A 0.5 mm polyester cord sets the height of a robot's foot, and its length is fixed by clamping it to a plastic mast 3 mm thick and 3.4 mm wide. The cord is laid once round an M1.6 screw that enters the middle of the mast's 3 mm face, where it forms a ring 2.8 mm across and 0.4 mm thick when squeezed. What is wanted is the piece between this ring and the screw's 3.2 mm head: it presses the whole ring evenly, and doesn't turn and drag the cord along while the screw is tightened. The cord pulls with about 2 N, indoors, and it is reset now and then by hand; twelve pieces a year.

A plain washer would press the ring but could turn with the screw and shift the cord just as its length is being set. So the clip is a small U: a flat web under the screw head, and two wings that straddle the mast.

The wings stand 3.3 mm apart, 0.15 mm clear of the mast on each side, and can turn only slightly before they touch. They are 3.2 mm deep. With the 0.4 mm cord underneath they still reach 2.8 mm along the mast's sides. The web is 2.9 mm wide, enough to cover the 2.8 mm ring, and has a 1.7 mm hole for the screw.

Copper sheet of 0.3 mm is cut and folded with a 0.3 mm inside radius. It is soft enough to fold by hand, and the load is small. The wings' corners are rounded to 0.5 mm, so that they don't catch the cord or fingers.

CAD program (CadQuery, mm):

```python
"""Mast clip. Its screw squeezes the cord's loop against the mast; its wings keep it from turning."""

import cadquery as cq

KNEE_FLOAT = 0.3
SCREW_HOLE = 1.7
SHIN_T = 3
COPPER_T = 0.3
BEND_R = 0.3
LUG_R = 0.5
CLIP_H, CLIP_WING = 2.9, 3.2


def copper_u(inside, depth, width):
    """A strip bent to a U that opens downward, with the back of its web at z = 0."""
    base = cq.Workplane("XY", origin=(0, 0, -depth - COPPER_T))
    hollow = (
        base.box(width, inside, depth, centered=(True, True, False))
        .edges("|X and >Z")
        .fillet(BEND_R)
    )
    return (
        base.box(width, inside + 2 * COPPER_T, depth + COPPER_T, centered=(True, True, False))
        .edges("|X and >Z")
        .fillet(BEND_R + COPPER_T)
        .cut(hollow)
        .edges("|Y and <Z")
        .fillet(LUG_R)
    )


blank = copper_u(SHIN_T + KNEE_FLOAT, CLIP_WING, CLIP_H)
clip = blank.faces(">Z").workplane(origin=(0, 0, 0)).hole(SCREW_HOLE)

result = clip
```
